Two conveyor lanes lie side by side on a robot, and this part is the low wall between them that boxes may slide along. It is held from above by M3 screws on four 12.7 mm square posts at x ±200 and ±440 mm from the middle, whose tops are 36.4 mm above the rollers. Two plates hug the posts, 18.8 mm across their outsides, and end 6.6 mm above the rollers. End panels leave 1,047 mm between them. The lanes' outer guides are 420 mm from the centreline, and boxes 400 mm wide need at least 5 mm of play. A skewed box pushes sideways with 630 N, anywhere up to 471 mm from the middle. Surfaces get wet; 120 a year.

A stock aluminium channel, 25.4 mm wide, 31.75 mm high and 3.2 mm thick, already has the right form: open below, smooth on three sides. Its inside is 19.05 mm, so it drops over the posts, and each lane keeps 407 mm for a 400 mm box. Bent sheet would need two long, exactly parallel bends to do the same.

The widest span is 400 mm. A push of 630 N in its middle gives 63 N m, and the channel's sideways section modulus is about 2,120 mm³, so it sees 30 MPa, little for 6063-T6.

It is sawn to 1,046 mm, half a millimetre short of each end panel. Four holes are countersunk in the top, so no screw head can catch a box or a sleeve. The side walls end 8 mm above the rollers and 1.2 mm above the plates, so the cap rests on the posts alone. Powder coat protects it from the wet.

The model, in OpenSCAD:

```openscad
// Divider cap. Its top face is at z = 0, 39.6 mm above the rollers; x runs along the lanes, from the middle.

$fn = 96;

T15 = 1.52;
CLEAR_3 = 3.4;
BREAK = 0.5; // gap to each end panel
POST_X = 200;
DECK_X = 525;
DIVIDER_W = 25.4;
DIVIDER_H = 31.75;
DIVIDER_T = 3.175;
OUTER_X = 440;

MEMBER_X = [POST_X, -POST_X, OUTER_X, -OUTER_X];
DIVIDER_X = DECK_X - T15 - BREAK;
COUNTERSINK = 6.8;

eps = 0.01;

module block(xs, ys, zs) {
    translate([xs[0], ys[0], zs[0]])
        cube([xs[1] - xs[0], ys[1] - ys[0], zs[1] - zs[0]]);
}

// 90 degree countersink, from z = 0 down through the top wall
module countersunk_hole() {
    r = CLEAR_3 / 2;
    sink_r = COUNTERSINK / 2;
    rotate_extrude()
        polygon([
            [0, -DIVIDER_T - eps],
            [r, -DIVIDER_T - eps],
            [r, r - sink_r],
            [sink_r + eps, eps],
            [0, eps]
        ]);
}

difference() {
    block([-DIVIDER_X, DIVIDER_X], [-DIVIDER_W / 2, DIVIDER_W / 2], [-DIVIDER_H, 0]);
    block([-DIVIDER_X - eps, DIVIDER_X + eps],
          [DIVIDER_T - DIVIDER_W / 2, DIVIDER_W / 2 - DIVIDER_T],
          [-DIVIDER_H - eps, -DIVIDER_T]);
    for (x = MEMBER_X)
        translate([x, 0, 0])
            countersunk_hole();
}
```
